The oil tank of a hydraulic welding positioner, with pump and valves on its lid, weighs about 150 kg full and has to rest between the machine's side plates. Two supports carry it, one near each long edge, so we need 80 a year.

Measured forward from the base's rear edge, two square cross tubes lie at 8 to 108 mm and 790 to 890 mm, with their tops level. The tank's floor is 6 mm thick and bolts down with M10 screws, 20 mm long, at 170 and 650 mm along each support. There is nothing to reach a nut from below once the tank is in. A fitter may step on the unit.

A plain flat bar is enough: S355, 80 × 15 mm, sawn to 820 mm, laid from 30 to 850 mm and welded to both cross tubes.

The free span is 682 mm. Half the tank's weight, 0.74 kN, put in the middle as the worst case gives 0.74 × 0.682 / 4 = 0.126 kN m. The bar's section modulus is 80 × 15² / 6 = 3,000 mm³, so it sees 42 MPa. A fitter of 100 kg standing on one bar adds about 56 MPa, which is still mild.

The thickness also serves the threads. As no nut can be held from below, the two M10 holes are tapped right through. The screws reach 14 mm past the tank's floor, and 15 mm of bar gives all of that a thread.

The model, in FreeCAD:

```python
"""Tank bearer."""

import FreeCAD as App
import Part
from FreeCAD import Vector

BEARER_W = 80
BEARER_T = 15
BEARER_X = (30, 850)
TANK_X = 410
TANK_SCREW_PITCH = 480
BOTH = (-1, 1)


def block(x0, x1, y0, y1, z0, z1):
    return Part.makeBox(x1 - x0, y1 - y0, z1 - z0, Vector(x0, y0, z0))


def holes(points, d, z0, z1):
    return [Part.makeCylinder(d / 2, z1 - z0, Vector(x, y, z0)) for x, y in points]


bearer = block(*BEARER_X, -BEARER_W / 2, BEARER_W / 2, -BEARER_T / 2, BEARER_T / 2)
bearer = bearer.cut(holes([(TANK_X + s * TANK_SCREW_PITCH / 2, 0) for s in BOTH], 10, -BEARER_T, BEARER_T))

result = bearer
Part.show(result)
```
